Along one side of a gantry a shelf has to carry the fixed end of an energy chain, a connector panel and the earth terminals, less than 2 kg in all plus the push of a hand plugging in. Take as datum the face that bears on three spacers, at shelf underside height and at the middle spacer. The spacers, 40 mm square, stand at 0 and ±273 mm along, centred 20 mm up, each with an M6 countersunk screw. The chain is 89 mm wide and centred 50 mm out; its bracket takes M4 screws at 28 and 72 mm out, 130 mm along, and the panel takes M4 screws at 16 and 84 mm out, -35 mm along. Two M4 earth screws go between panel and bracket, and from them the gantry's frame is earthed through the shelf and the spacer screws. The rooms are dry, and 150 are wanted a year.

An upright face for the spacers and a level one for the chain make an angle, and stock angle in 6063-T6 gives both without bending or welding. I use 100 x 40 x 4 mm. The 100 mm leg leaves 5.5 mm outside the chain and 1.5 mm between chain and upright leg, and the 40 mm leg covers the spacers fully.

It is sawn to 605 mm, which carries it 29.5 mm past the outer spacers' screws. All holes are drilled in a jig.

The spacer screws are countersunk on the inside of the upright leg, so no head stands in the chain's way. Chain bracket, panel and earth screws go into M4 threads tapped through the 4 mm plate. That is enough for these light loads and needs no nuts underneath. The earth screws sit side by side, 41 and 45 mm along, one for the incoming conductor and one for the lead that goes on. The angle is anodised, and that layer insulates, so the three countersinks and both earth threads are masked and stay bare metal. Otherwise the frame could be left without its earth.

CAD program (build123d, mm):

```python
"""X tray. About its heel, with the middle stand-off at y = 0."""

from collections import namedtuple
from build123d import *

X_CENTRES = 510
WIDTH = 60
HALF = WIDTH / 2
SIDE_GROOVE_Z = 21.5
STANDOFF_L, STANDOFF_Y, STANDOFF_PITCH = 27.5, 71, 273
TRAY_LEG, TRAY_T = 40, 4
X_TRAY_W = 100
X_TRAY_L = 605
X_TRAY_X, X_TRAY_Z = X_CENTRES / 2 + HALF + STANDOFF_L, SIDE_GROOVE_Z - TRAY_LEG / 2
X_ARM_Y = 182
X_ARM_Z = 264
Chain = namedtuple("Chain", "inner_w inner_h pitch stop bar_w comb side fixed moving fixed_tail moving_tail")
Tail = namedtuple("Tail", "pivot_h screw cheek base tip comb_z")
BRACKET_THREAD = 4
BRACKET_SCREWS = 44
X_CHAIN_TAILS = Tail(21, 36, 52, 68, 86, 2), Tail(25, 25, 44, 59, 77, 7)
X_CHAIN = Chain(75, 35, 50, 30, 19, 7, 362.5, (237, X_TRAY_Z + TRAY_T + X_CHAIN_TAILS[0].pivot_h),
                (X_ARM_Y + X_CHAIN_TAILS[1].screw, X_ARM_Z - X_CHAIN_TAILS[1].pivot_h), *X_CHAIN_TAILS)
Lead = namedtuple("Lead", "d x finish")  # x: its place across the chain, from the chain's middle
LEADS = {"Power": Lead(7, 30, "black rubber"), "Feedback": Lead(6, 10, "black rubber"), "Earth": Lead(4, -10, "green and yellow plastic"), "Switch": Lead(4.5, -30, "black rubber")}
PANEL_Y = 10
PANEL_SCREWS = [(-34, 26), (34, 26)]
TRAY_EARTHS = [(16, 112), (LEADS["Earth"].x, 116)]
PITCH = {3: 0.5, 4: 0.7, 5: 0.8, 6: 1, 8: 1.25, 12: 1, 23: 1}
CLEARANCE = {3: 3.4, 4: 4.5, 5: 5.5, 6: 6.6, 8: 9}
SINK_HEAD = 2.24
DRILL_POINT = 0.3
DOWN = (0, 0, -1)
LEFT = (-1, 0, 0)
SIDES = (-1, 1)
HoleSet = namedtuple("HoleSet", "name points way d depth kind through pilot seat sink")
HOLE_TABLE = []


def outline(points, plane=Plane.XY):
    with BuildSketch(plane, mode=Mode.PRIVATE) as sketch:
        add(Face(Wire.make_polygon(points if area_of(points) > 0 else points[::-1])))
    return sketch.sketch


def area_of(points):
    return sum(a[0] * b[1] - b[0] * a[1] for a, b in zip(points, points[1:] + points[:1])) / 2


def turn(profile, mode=Mode.ADD):
    """Revolves (radius, z) points about Z."""
    revolve(outline(profile, Plane.XZ), Axis.Z, mode=mode)


def holes(name, points, way, d, depth, kind="drilled", through=False, pilot=None, seat=None, sink=None):
    """Holes from points along way. kind: drilled, flat, bored, reamed or tapped; pilot: depth of the drill ahead of a tap or reamer; seat: (diameter, depth) of a counterbore; sink: diameter of a countersink."""
    core = {"tapped": d - PITCH.get(d, 0), "reamed": d - 0.2}.get(kind, d)
    pilot = depth if through else pilot or depth + {"tapped": 3 * PITCH.get(d, 0), "reamed": 1}.get(kind, 0)
    HOLE_TABLE.append(HoleSet(name, [tuple(p) for p in points], way, d, depth, kind, through, pilot, seat, sink))
    mouth = [(seat[0] / 2, 0), (seat[0] / 2, -seat[1]), (d / 2, -seat[1])] if seat else [(sink / 2, 0), (d / 2, (d - sink) / 2)] if sink else [(d / 2, 0)]
    ahead = [(core / 2, -depth), (core / 2, -pilot)] if pilot > depth else []
    tip = 0 if through or kind in ("flat", "bored") else DRILL_POINT * core
    with BuildPart(mode=Mode.PRIVATE) as tool:
        turn([(0, 0), *mouth, (d / 2, -depth), *ahead, (0, -pilot - tip)])
    with Locations(*[Plane(p, z_dir=-Vector(way)).location for p in points]):
        add(tool.part, mode=Mode.SUBTRACT)


STANDOFFS = [STANDOFF_Y + k * STANDOFF_PITCH for k in (-1, 0, 1)]
BRACKET_HOLES = [side * BRACKET_SCREWS / 2 for side in SIDES]


def angle_section(width, leg=TRAY_LEG):
    return [(0, 0), (width, 0), (width, TRAY_T), (TRAY_T, TRAY_T), (TRAY_T, leg), (0, leg)]


middle = X_CHAIN.side - X_TRAY_X
with BuildPart() as tray:
    extrude(outline(angle_section(X_TRAY_W), Plane.XZ), X_TRAY_L / 2, both=True)
    holes("stand-off screws", [(TRAY_T, y - STANDOFF_Y, TRAY_LEG / 2) for y in STANDOFFS], LEFT, CLEARANCE[6], TRAY_T, through=True, sink=6 * SINK_HEAD)
    holes("chain threads", [(middle + x, X_CHAIN.fixed[0] - X_CHAIN.fixed_tail.screw - STANDOFF_Y, TRAY_T) for x in BRACKET_HOLES], DOWN, BRACKET_THREAD, TRAY_T, "tapped", through=True)
    holes("panel threads", [(middle + x, PANEL_Y + y - STANDOFF_Y, TRAY_T) for x, y in PANEL_SCREWS], DOWN, 4, TRAY_T, "tapped", through=True)
    holes("earth threads", [(middle + x, y - STANDOFF_Y, TRAY_T) for x, y in TRAY_EARTHS], DOWN, 4, TRAY_T, "tapped", through=True)

result = tray.part
```
